Job: opens and shuts an air vent on a charcoal grill.
- It lies on a flat steel wall and turns about an M5 screw under a spring washer, which holds it by friction.
- The wall has six wedge-shaped openings, 60 degrees apart. Each starts near the screw and widens to 18 mm at 38 mm from the axis.
- Open, it must leave the wall's openings free, 1,845 mm² in all. Shut, it must cover them.
- It is moved by a push-on silicone grip, held clear of the hot wall. The grip's socket is 14 × 1.5 mm and 17 mm deep, with a 5 mm pip 10 mm from its mouth.
- Smoke, grease, rain and a wall at cooking heat, about 260 °C.
- Two per grill, 60,000 a year.

Paint would rub off a disc that turns on a hot wall, so this is bare stainless steel 304, 1.5 mm thick to fit the grip's socket.

The disc repeats the wall's six openings. An opening spans 27 degrees at its outer corners, and the solid between two spans 33. A turn of 30 degrees therefore shuts the vent, with a lap of 1.7 mm at the tightest place, near the hub. The diameter of 88 mm leaves a 5 mm rim outside the openings.

The tab is cut in one piece with the disc. It bends outward 49 mm from the axis and leans 20 degrees away from the centre, which keeps the fingers off the wall. It is 24 mm long and 14 mm wide; a 5.1 mm hole takes the grip's pip.

A progressive die pierces, bends and parts it. Tumbling takes off the burrs, and no coat is needed.

CAD program (OpenSCAD, mm):

```openscad
// Vent disc. The tab lies along +x.

$fn = 96;

M5_HOLE = 5.5;
VENT_D = 88;
VENT_T = 1.5;
VENT_ARM = 49;
VENT_TAB_W = 14;
VENT_TAB_L = 24;
VENT_DROOP = 20;
VENT_SOCKET = 17;
PIP_D = 5;
PIP_Z = 10;

module wedge() {
    offset(r = 1.5) offset(delta = -1.5)
        polygon([[0, 3], [9, 38], [-9, 38]]);
}

module vent_openings() {
    circle(d = M5_HOLE);
    for (i = [0:5])
        rotate(60 * i) wedge();
}

// Bent sheet
tip = [VENT_ARM + VENT_TAB_L * sin(VENT_DROOP), VENT_TAB_L * cos(VENT_DROOP)];
bend_angle = 90 - VENT_DROOP;
bend_r = 2 * VENT_T;
bend_center = [VENT_ARM - bend_r * tan(bend_angle / 2), bend_r];
bend_steps = 24;

// Point on the bend, from the flat (i = 0) to the tab (i = bend_steps)
function bend_point(r, i) =
    let (a = -90 + bend_angle * i / bend_steps)
    bend_center + r * [cos(a), sin(a)];

module tab() {
    rotate([90, 0, 0])
        linear_extrude(VENT_TAB_W, center = true)
            polygon([
                [VENT_D / 2 - 3, 0],
                for (i = [0:bend_steps]) bend_point(bend_r, i),
                tip,
                tip + VENT_T * [-cos(VENT_DROOP), sin(VENT_DROOP)],
                for (i = [bend_steps:-1:0]) bend_point(bend_r - VENT_T, i),
                [VENT_D / 2 - 3, VENT_T],
            ]);
}

// Hole through the tab, with local z running up the tab from the bend
module pip_hole() {
    translate([VENT_ARM, 0, 0])
        rotate([0, VENT_DROOP, 0])
            translate([0, 0, VENT_TAB_L - VENT_SOCKET + PIP_Z])
                rotate([0, 90, 0])
                    cylinder(h = 8, d = PIP_D + 0.1, center = true);
}

module disc() {
    difference() {
        union() {
            linear_extrude(VENT_T)
                difference() {
                    circle(d = VENT_D, $fn = 360);
                    vent_openings();
                }
            tab();
        }
        pip_hole();
    }
}

disc();
```
